In a food cutter, a sprung comb slides between fixed knives. Rollers on its two side cheeks guide it in slots.

With x outward from a cheek's outer face:

- The roller turns on a steel peg, 7 mm across and 5 mm long, ending in a 12 mm head.
- The slot is 13.3 mm wide, in a 2 mm steel plate that begins at x = 2.4.
- Travel is 104 mm, up and down once for each roll cut.
- Load across the slot: 30 N at most.
- The comb's fingers pass the knives with 1.45 mm on each side. Sideways play must use up only a small part of this.
- It is washed with the comb, and can't be greased.

Four go into each machine, so 6,000 a year.

The roller has two jobs: to roll in the slot, and to keep the comb centred between the knives.

For the first, a 13 mm barrel runs in the 13.3 mm slot. For the second, a flange 18 mm across, too large for the slot, fills the space between cheek and plate. It is 2 mm thick in a gap of 2.4, which leaves 0.4 mm of play against the 1.45 mm at the knives.

Acetal slides dry on steel and takes up little water, so it needs no grease and keeps its size in the wash. The bore is 7.2 mm for the 7 mm peg. At 30 N the pressure is 30 / (7 × 4.7) = 0.9 MPa, which is light.

The whole roller is 4.7 mm long, 0.3 mm less than the peg, so the head retains it without pinching. A 0.4 mm chamfer on the barrel's end helps it into the slot.

It is turned from bar, drilled and parted off, and the flange is then faced.

The part in OpenSCAD (millimetres):

```openscad
// Stripper roller. It turns on a peg; its flange lies between cheek and frame plate, and keeps the fingers off the knives.
//
// The flange's face toward the cheek is on z = 0, and z runs outward, as x does in the brief.

$fn = 96;

cheek_roller_d = 13;
cheek_roller_bore = 7.2;
cheek_roller_l = 4.7;
cheek_roller_lead = 0.4;
cheek_flange_d = 18;
cheek_flange_t = 2;

eps = 0.01;

module roller() {
    difference() {
        rotate_extrude()
            polygon([
                [0, 0],
                [cheek_flange_d / 2, 0],
                [cheek_flange_d / 2, cheek_flange_t],
                [cheek_roller_d / 2, cheek_flange_t],
                [cheek_roller_d / 2, cheek_roller_l - cheek_roller_lead],
                [cheek_roller_d / 2 - cheek_roller_lead, cheek_roller_l],
                [0, cheek_roller_l]
            ]);
        translate([0, 0, -eps])
            cylinder(d = cheek_roller_bore, h = cheek_roller_l + 2 * eps);
    }
}

roller();
```
